A combat robot's throwing arm turns about a 25 mm shaft that crosses its two rails, each a 50 x 50 x 2.5 mm box tube with a 38 mm cross hole whose edges lie 6 mm from the tube's top and bottom. In each rail, this part must hold a pressed-in bronze bush, 30 mm outside and 49 mm long, whose 38 mm flange lies against the rail's inner side, and must spread up to 26 kN from the bush into the thin walls. Both bushes have to line up across the finished, welded arm; the need is two parts a year.

Two 2.5 mm walls alone would give the bush a poor seat and nothing to press into. The boss is a plain sleeve, 50 mm long, that runs through the rail from face to face, so both walls share the load: 26 kN / (2 × 2.5 × 38 mm) = 137 MPa in bearing, even before the welds help. The bush presses on it with only 26 kN / (30 × 49 mm) = 18 MPa.

The outside is 37.8 mm, which slips into the 38 mm hole for welding. Once the bore is finished to 30 mm the wall is 3.9 mm, thicker than the rail's own. S355 welds readily to the tube.

It is turned from thick-walled tube, with 0.5 mm chamfers on its edges. Welding would pull a finished bore out of line, so the two bores are finished together in the welded arm. A boss turned to the final 30 mm would leave no metal for that, so its bore is 28 mm, which leaves 1 mm a side to bore out in line. This takes the bore's chamfers away as well; new ones of 0.5 mm are cut after that, to lead the bush in.

CAD program (CadQuery, mm):

```python
"""Hinge boss."""

import cadquery as cq

RAIL = 50
BOSS_D, BOSS_PLAY, BOSS_BORE = 38, 0.2, 30
BOSS_STOCK = 1  # a side, to bore both bosses out in line in the welded arm

outer = BOSS_D - BOSS_PLAY
bore = BOSS_BORE - 2 * BOSS_STOCK
length = RAIL
edge = 0.5

result = (
    cq.Workplane("XY")
    .circle(outer / 2)
    .circle(bore / 2)
    .extrude(length)
    .faces("<Z or >Z")
    .edges()
    .chamfer(edge)
)
```
